A pool cleaner's sweep tail is two soft PVC hoses in line, one of 12 mm bore and 18 mm outside, the other of 10 mm bore and 15 mm outside, and this piece joins them. It passes 6 litres a minute at up to 193 kPa while the tail whips about in chlorinated water. On the larger hose a nut, 22 mm long with a 19 mm inside thread, winds over the joint and squeezes the hose; the smaller hose has no nut and is never taken off. Yearly need: 6,000.

Pressure tries to push the hoses off with 0.193 x 154 = 30 N on the larger side and 22 N on the smaller. Each end therefore has three saw teeth on a 19 mm tail: 14 mm across for the larger hose and 12 mm for the smaller, which stretches the bores by 17 and 20%.

The nut secures the first. The second has none, so it is solvent-cemented, and that decides the material: rigid PVC bonds to soft PVC with the same cement.

A 17 mm collar in the middle, 1.5 mm thick, stops both hoses. The bore tapers from 7.4 to 6.6 mm so that one core pin draws out. At its narrow end the water runs at 3 m/s, worth only about 4 kPa, and the wall is nowhere under 1.8 mm. The mould's halves meet along the axis and form the barbs.

The part in build123d (millimetres):

```python
"""Tail mender. Rigid PVC: the clear tail is solvent-cemented on one barb, and a nut holds the sweep hose on the other."""

from math import radians, tan
from build123d import *

DRAFT = 0.6  # degrees, on deep ribs, bosses and bores
SLOPE = tan(radians(DRAFT))
WHIP_D = 18
WHIP_BARB_D = 14
MENDER_BARB_D = 12
BARB_L = 20


def outline(points, plane=Plane.XY):
    """A polygon; a third number rounds that corner."""
    corners = [p[:2] for p in points]
    if sum(a[0] * b[1] - a[1] * b[0] for a, b in zip(corners, corners[1:] + corners[:1])) < 0:
        corners.reverse()
    with BuildSketch(plane) as sketch:
        Polygon(*corners, align=None)
        for x, y, radius in (p for p in points if len(p) == 3):
            fillet(sketch.vertices().sort_by_distance((x, y, 0))[0], radius)
    return sketch.sketch


def section(points, at=(0, 0)):
    """The half section (radius, z) of a round form on the upright axis at that place."""
    return outline(points, Plane((*at, 0), x_dir=(1, 0, 0), z_dir=(0, -1, 0)))


def barbs(r, z0, z1, count):
    """Saw teeth on a hose tail of radius r, whose tip is at z1."""
    step = (z1 - z0) / count
    return [p for k in range(count) for p in ((r - 0.7, z0 + k * step - 0.2), (r, z0 + k * step))] + [(r - 0.8, z1)]


upstream = [(r, -z) for r, z in barbs(WHIP_BARB_D / 2, 3, BARB_L, 3)]
with BuildPart() as mender:
    revolve(section([(3.7, -BARB_L), *upstream[::-1], (WHIP_BARB_D / 2 - 0.7, -1), (WHIP_D / 2 - 0.5, -0.8), (WHIP_D / 2 - 0.5, 0.7), (MENDER_BARB_D / 2 - 0.7, 1),
                     *barbs(MENDER_BARB_D / 2, 3, BARB_L, 3), (3.7 - 2 * BARB_L * SLOPE, BARB_L)]), Axis.Z)

result = mender.part
```
